Two taper roller bearings carry a gearbox pinion, and something must hold their outer rings apart.
- Both outer rings are 42 mm across and 12 mm wide, and lie in one straight bore of 42.01 mm.
- From the bore's shoulder to the keepers that close it is 44 mm. The keepers must bear on the outer ring, with no slack left.
- The rings' backs face each other. Their tracks open to 32.8 mm there.
- A 23.6 mm tube turns with the shaft inside, and oil must pass between.
- Thrust of 1.3 kN at peak load, plus preload, pushes the rings towards each other.
- 1,500 a year.

44 − 2 × 12 leaves a tube 20 mm long. Its length is the size that matters: too short and the keepers hold nothing, so each tube is matched to its pocket.

I make the outside 41.8 mm, which slides into the bore with 0.2 mm to spare, and the bore 37 mm. That leaves 6.7 mm all round the turning tube for oil. The end face, inside its 0.3 mm chamfer, has about 258 mm², so 1.3 kN presses on it with only 5 MPa. Plain C45, turned and bored, needs no hardening for that.

The part in build123d (millimetres):

```python
"""J4 spacer."""

import math
from collections import namedtuple
from build123d import *

Flat = namedtuple("Flat", "name side level top corners", defaults=[None])
Bore = namedtuple("Bore", "name side level floor at d cored seat island ramp", defaults=[0, False, 0, None])
Turned = namedtuple("Turned", "outer inner", defaults=[()])
Taper = namedtuple("Taper", "bore outside width cone cup rib throat mouth")


def oblong(u0, u1, v0, v1, r=0):
    return [(u0, v0, r), (u1, v0, r), (u1, v1, r), (u0, v1, r)]


def stepped(start, *steps, bore=False, lead=0.5):
    """Points (r, z) of a stepped shaft or bore from (diameter, end) pairs, with a lead-in on each edge that stands out."""
    points, way = [], -1 if bore else 1
    for k, (d, end) in enumerate(steps):
        proud = [not 0 <= n < len(steps) or way * (d - steps[n][0]) > 2 * lead for n in (k - 1, k + 1)]
        points += [(d / 2 - way * lead, start), (d / 2, start + lead)] if proud[0] else [(d / 2, start)]
        points += [(d / 2, end - lead), (d / 2 - way * lead, end)] if proud[1] else [(d / 2, end)]
        start = end
    return points


def flare(ramp):
    """Width and depth of the ramp that leads a seal into its bore."""
    return ramp.length * math.tan(math.radians(ramp.angle)), ramp.length


ELBOW_OFFSET = 250
CENTRE = (0, 0)
LEAD = 0.5
PITCH = {3: 0.5, 4: 0.7, 5: 0.8, 6: 1, 8: 1.25, 10: 1.5, 12: 1.75, 14: 2, 16: 1.5, 20: 1.5, 32: 1.5}  # from M16 on, the fine threads of glands and sight glasses
DRILL_POINT = 140
B32004 = Taper(20, 42, 15, 15, 12, 32, 32.8, 38.8)
CASE_ROOF = 112
J4_STACK_TOP = 162
J4_STACK = ELBOW_OFFSET - J4_STACK_TOP, ELBOW_OFFSET - CASE_ROOF
WAY = {sign + axis: Vector(*(float(sign + "1") * (axis == a) for a in "XYZ")) for sign in "+-" for axis in "XYZ"}


def point(side, level, u=0, v=0):
    return Vector({"X": (level, u, v), "Y": (u, level, v), "Z": (u, v, level)}[side[1]])


def seat(side, level, at=CENTRE):
    """A place on a face, with Z the way that the face looks."""
    return Plane(point(side, level, *at), x_dir=(0, 1, 0) if side[1] == "X" else (1, 0, 0), z_dir=WAY[side]).location


def outline(corners, side="+Z", level=0):
    """A sketch of straight lines with rounded corners."""
    spots, turns, edges = [point(side, level, *c[:2]) for c in corners], [], []
    for k, (here, corner) in enumerate(zip(spots, corners)):
        r = corner[2] if len(corner) > 2 else 0
        a, b = (spots[k - 1] - here).normalized(), (spots[(k + 1) % len(spots)] - here).normalized()
        half = math.radians(a.get_angle(b)) / 2
        turns.append([here + a * r / math.tan(half), here + (a + b).normalized() * (r / math.sin(half) - r), here + b * r / math.tan(half)] if r else [here])
    for turn, following in zip(turns, turns[1:] + turns[:1]):
        edges += [Edge.make_three_point_arc(*turn)] if len(turn) > 1 else []
        edges.append(Edge.make_line(turn[-1], following[0]))
    face = Face(Wire(edges))
    return face if face.normal_at().dot(WAY[side]) > 0 else -face


def pad(corners, side, start, end, mode=Mode.ADD):
    extrude(outline(corners, side, start), abs(end - start), dir=point(side, end - start), mode=mode)


def spun(profile, axis="Z", at=(CENTRE,), mode=Mode.ADD):
    """Revolves a profile of (radius, place along the axis) about that axis, at each place."""
    solid = Solid.revolve(outline(profile, "+Y"), 360, Axis.Z)
    add([seat("+" + axis, 0, p) * solid for p in at], mode=mode)


def turned(blank):
    spun([*blank.outer, *(blank.inner or [(0, blank.outer[0][1]), (0, blank.outer[-1][1])])[::-1]])


def pilot(holes):
    """Diameter and depth of the drill that goes ahead of a tap or reamer; other holes keep their own."""
    d, depth = holes.d, holes.depth
    return (d - PITCH[d], depth + 2 * PITCH[d]) if holes.kind == "tap" else (round(d - 0.2, 1), depth + 1) if holes.kind == "ream" else (d, depth)


def lead_in(bore):
    """Width and depth of a seat's chamfer or ramp."""
    return flare(bore.ramp) if bore.ramp else (LEAD, LEAD)


def machine(cuts):
    """Faces, bores and holes, in the order listed."""
    for cut in cuts:
        out = float(cut.side[0] + "1")
        if isinstance(cut, Flat):
            pad(cut.corners or oblong(-1000, 1000, -1000, 1000), cut.side, cut.level, cut.top + out, Mode.SUBTRACT)
            continue
        r = cut.d / 2
        if isinstance(cut, Bore):
            depth = abs(cut.floor - cut.level)
            wide, deep = lead_in(cut)
            profile = [(cut.island / 2, 0), *([(r + wide, 0), (r, deep)] if cut.seat else [(r, 0)]), (r, depth), (cut.island / 2, depth)]
        elif cut.kind == "sink":
            profile = [(0, 0), (r, 0), (0, r)]
        else:
            d, depth = pilot(cut)
            tip = 0 if cut.kind in ("flat", "seat") else d / 2 / math.tan(math.radians(DRILL_POINT / 2))
            profile = [(0, -1), (r, -1), (r, cut.depth), *([(d / 2, cut.depth), (d / 2, depth)] if d < cut.d else []), (0, depth + tip)]
        spun([(radius, cut.level - out * down) for radius, down in profile], cut.side[1], cut.at, Mode.SUBTRACT)


def spacer(bearing, stack, inner=False):
    """A tube between two cups, or two cones. The outer one is matched to its pocket, so that the keepers clamp the cups.
    The inner one carries the end screw's force, and is matched to set the preload."""
    length = stack[1] - stack[0] - 2 * (bearing.cone if inner else bearing.width)
    outside, bore = (bearing.bore + 3.6, bearing.bore + 0.2) if inner else (bearing.outside - 0.2, bearing.outside - 5)
    return Turned(stepped(0, (outside, length), lead=0.3), [(bore / 2, 0), (bore / 2, length)])


J4_SPACER = spacer(B32004, J4_STACK)
blank = J4_SPACER
cuts = ()

with BuildPart() as piece:
    turned(blank)
    machine(cuts)

result = piece.part
```
